- Carries the idler at the free end of a toothed belt in a gantry, and lets a fitter tension that belt.
- Datum: idler axis and the inner side face of the beam.
- Beam: 40 mm high, axis 21.3 mm below its top. Two M5 threads lie level with the axis, 28 and 50 mm from it, on the side away from the drive.
- Belt: 9 mm wide, its middle 22 mm from the beam's face.
- Idler: runs on a shoulder screw with an M6 thread 11 mm long; belt middle about 10 mm from the face on which the shoulder seats.
- Tensioning travel: 3 mm each way along the beam.
- Load: 100 N in each belt run, so 200 N on the screw.
- One is needed at each side of the machine, left and right; 80 a year.
- Dry laboratory air.

The belt's middle lies 22 mm from the beam and 10 mm from the shoulder's seat, which leaves 12 mm for the plate. That depth also takes the whole M6 thread.

I mill it from 6061 plate, 28 x 76 mm, and anodise it. It stays inside the beam's 40 mm height. Two slots, 5.5 wide and 11.5 long, give 3 mm of travel each way. They lie beyond the idler, so the screw heads keep out of the belt's path.

Friction must hold the setting: two M5 screws at 4 kN each, with a coefficient of 0.15, resist 1.2 kN against a pull of 200 N.

The outline is symmetrical about its long axis, so one part fits both beams.

The model, in CadQuery:

```python
"""Y idler plate. Origin on the idler's axis, in the face on which the shoulder seats; the beam's side face is at z = -12, and the drive lies toward +y."""

import cadquery as cq

IDLER_T = 12
CLEAR = {2: 2.4, 2.5: 2.9, 2.9: 3.4, 3: 3.4, 4: 4.5, 5: 5.5, 6: 6.6}


def make_y_idler_plate():  # its slots tension the belt
    return (
        cq.Workplane("XY", origin=(0, -24, -IDLER_T))
        .rect(28, 76)
        .extrude(IDLER_T)
        .edges("|Z")
        .fillet(4)
        .faces(">Z")
        .workplane(origin=(0, 0, 0))
        .pushPoints([(0, -28), (0, -50)])
        .slot2D(11.5, CLEAR[5], 90)
        .cutThruAll()
        .faces(">Z")
        .workplane(origin=(0, 0, 0))
        .hole(6)
    )


result = make_y_idler_plate()
```
